- Holds the two plain bushes on which a robot's wheel arm swings about a fixed 16 mm pin.
- Datum: the arm's inner face, on the pin's axis; distances run outward.
- Arm: steel, 12.7 mm thick, with a 22 mm bore.
- Bushes: 18 mm outside, 11 mm long under a flange 24 mm across and 1 mm thick, pressed in from both ends.
- A fixed lug's face stands at 41.3 mm; the outer flange runs beside it with 0.3 mm of play.
- From 15 mm outward, a floor plate lies 13 mm below the axis.
- The wheel's load acts at 52 mm: 750 N up and 470 N forward. A spring adds 1430 N forward at 8 mm.
- The arm swings a few degrees, dry, indoors.
- 800 a year.

The wheel's load acts outside both bushes, so their spacing matters most. A boss 40 mm long fills the room up to the flange and sets the bush centres 29 mm apart. The outer bush then carries (52 - 5.5) / 29 = 1.6 times the wheel's force. With the spring's share that is about 1.5 kN, or 8 MPa on 16 x 11 mm. The 12.7 mm arm alone has no room for two bushes.

It is turned from S235 bar, which welds well to the arm. A 21.95 mm spigot enters the arm's bore, and a 24 mm collar stops against its face and takes the weld. The collar leaves 1 mm above the floor plate and 3 mm of wall round the outer bush.

Welding distorts the bore, so the 18 mm is reamed afterwards. Both ends have a 0.5 mm lead-in for pressing.

CAD program (CadQuery, mm):

```python
"""Pivot boss. z = 0 is the collar's free end, 40 mm outward of the arm's inner face; z runs inward."""

import cadquery as cq

HEAVY = 12.7
LEAD_IN = 0.5
BOSS_D = 22
BOSS_COLLAR = 24
BOSS_L = 40
BUSH_D = 18

result = (
    cq.Workplane("XY")
    .circle(BOSS_COLLAR / 2)
    .extrude(BOSS_L - HEAVY)
    .faces(">Z")
    .workplane()
    .circle((BOSS_D - 0.05) / 2)
    .extrude(HEAVY)
    .faces(">Z")
    .edges()
    .chamfer(LEAD_IN)
    .faces(">Z")
    .workplane()
    .hole(BUSH_D)
    .edges(cq.selectors.RadiusNthSelector(0))
    .chamfer(LEAD_IN)
)
```
